A gantry's beam lies on a trolley plate, and this part fixes its left end there. Measured from the beam's end face outward, from its middle to the rear, and up from the plate, the 80 x 130 mm end face has M8 threads at (-29, 34), (29, 34), (-16, 100) and (29, 100), and two cables of 6 and 4 mm come out near (4, 45). The plate has M8 threads 35 mm outward and 22 mm to front and rear. The beam must be turned slightly to square it on site, then stay so in a crash, which brings 2 kN along the rails and a forward tipping moment of 230 N m, the latter shared by two M6 screws that pull the beam onto the plate 19 mm behind its middle; the beam rests on the plate only from 2 mm in front of its middle to its rear edge, and its underside is stepped up 5 mm further forward; 100 mm is free outward, nothing behind the beam; 300 a year.

An end face and a plate at right angles ask for an angle, so I bend one from laser-cut 8 mm S235 with a 10 mm inside radius, as wide as the beam, and plate it with zinc. The upright covers the full 130 mm and takes all four end screws. The foot reaches 55 mm outward.

Squaring needs play, so the foot's holes are 10 mm for M8. Friction alone might slip in hard use. Two 6 mm dowel holes near the foot's outer corners are therefore reamed together with the trolley plate once the beam is square.

In a crash the beam tips about the front edge of the face it rests on, 2 mm in front of its middle. The two M6 screws and the foot's rear screw lie only about 22 mm behind that, so each takes some 230/(3 x 0.022), or 3,480 N. In 5 mm sheet with a 5 mm inside radius, the foot's screw would stand 25 mm from the bend, and over half the width that makes 3,480 x 25/167, about 521 MPa, which is 2.2 times the yield point of 235 MPa: the foot would bend. The sheet is therefore 8 mm with a 10 mm inside radius, which leaves 17 mm to the bend and 3,480 x 17/427, about 139 MPa. The foot's screws are M8 x 20, and the grommet is one for 8 mm plate.

The foot's two screw holes and the two lower holes for the end screws start only about 12 mm from the bend, less than twice the sheet's thickness. Bending would pull them out of round, so these four are drilled after it.

A 20 mm hole at (4, 45) lets the cables out, with room for a grommet.

The part in FreeCAD (millimetres):

```python
"""Left beam seat."""

import FreeCAD as App
import Part
from FreeCAD import Vector
import math

Z = Vector(0, 0, 1)
CLEAR = {3: 3.4, 4: 4.5, 5: 5.5, 6: 6.6, 8: 9, 12: 13.5}
BEAM_H = 130
BEAM_HALF = 40
BEAM_PORTS = [(-29, 34), (29, 34), (-16, 100), (29, 100)]
SEAT_T, SEAT_R = 8, 10  # in 5 mm sheet the foot would bend in a crash
SEAT_FOOT, SEAT_BOLTS, SEAT_CABLE, CABLE_HOLE = 55, [(35, -22), (35, 22)], (4, 45), 20
DOWEL, DOWEL_FIT, SEAT_DOWELS = (6, 16), 0.03, [(46, -32), (46, 32)]  # reamed through seat and trolley plate once the gantry is square


def drilled(points, along, d, depth):
    return [Part.makeCylinder(d / 2, depth, Vector(*p), along) for p in points]


def folded(out, t, r):
    """The section of the seat, bent with inside radius r."""
    def at(x, z):
        return Vector(out * x, -BEAM_HALF, z)

    bend = t + r  # outside radius, and the distance of the bend's centre from both outer faces
    outer_mid = bend - bend * math.sqrt(0.5)
    inner_mid = bend - r * math.sqrt(0.5)
    edges = [
        Part.LineSegment(at(0, BEAM_H), at(0, bend)).toShape(),
        Part.Arc(at(0, bend), at(outer_mid, outer_mid), at(bend, 0)).toShape(),
        Part.LineSegment(at(bend, 0), at(SEAT_FOOT, 0)).toShape(),
        Part.LineSegment(at(SEAT_FOOT, 0), at(SEAT_FOOT, t)).toShape(),
        Part.LineSegment(at(SEAT_FOOT, t), at(bend, t)).toShape(),
        Part.Arc(at(bend, t), at(inner_mid, inner_mid), at(t, bend)).toShape(),
        Part.LineSegment(at(t, bend), at(t, BEAM_H)).toShape(),
        Part.LineSegment(at(t, BEAM_H), at(0, BEAM_H)).toShape(),
    ]
    return Part.Face(Part.Wire(edges))


out = -1

seat = folded(out, SEAT_T, SEAT_R).extrude(Vector(0, 2 * BEAM_HALF, 0))
bores = [
    *drilled([(0, y, z) for y, z in BEAM_PORTS], Vector(out, 0, 0), CLEAR[8], SEAT_T),
    *drilled([(0, *SEAT_CABLE)], Vector(out, 0, 0), CABLE_HOLE, SEAT_T),
    *drilled([(out * x, y, 0) for x, y in SEAT_BOLTS], Z, CLEAR[8] + 1, SEAT_T),
    *drilled([(out * x, y, 0) for x, y in SEAT_DOWELS], Z, DOWEL[0] - DOWEL_FIT, SEAT_T),
]

result = seat.cut(bores)
Part.show(result)
```
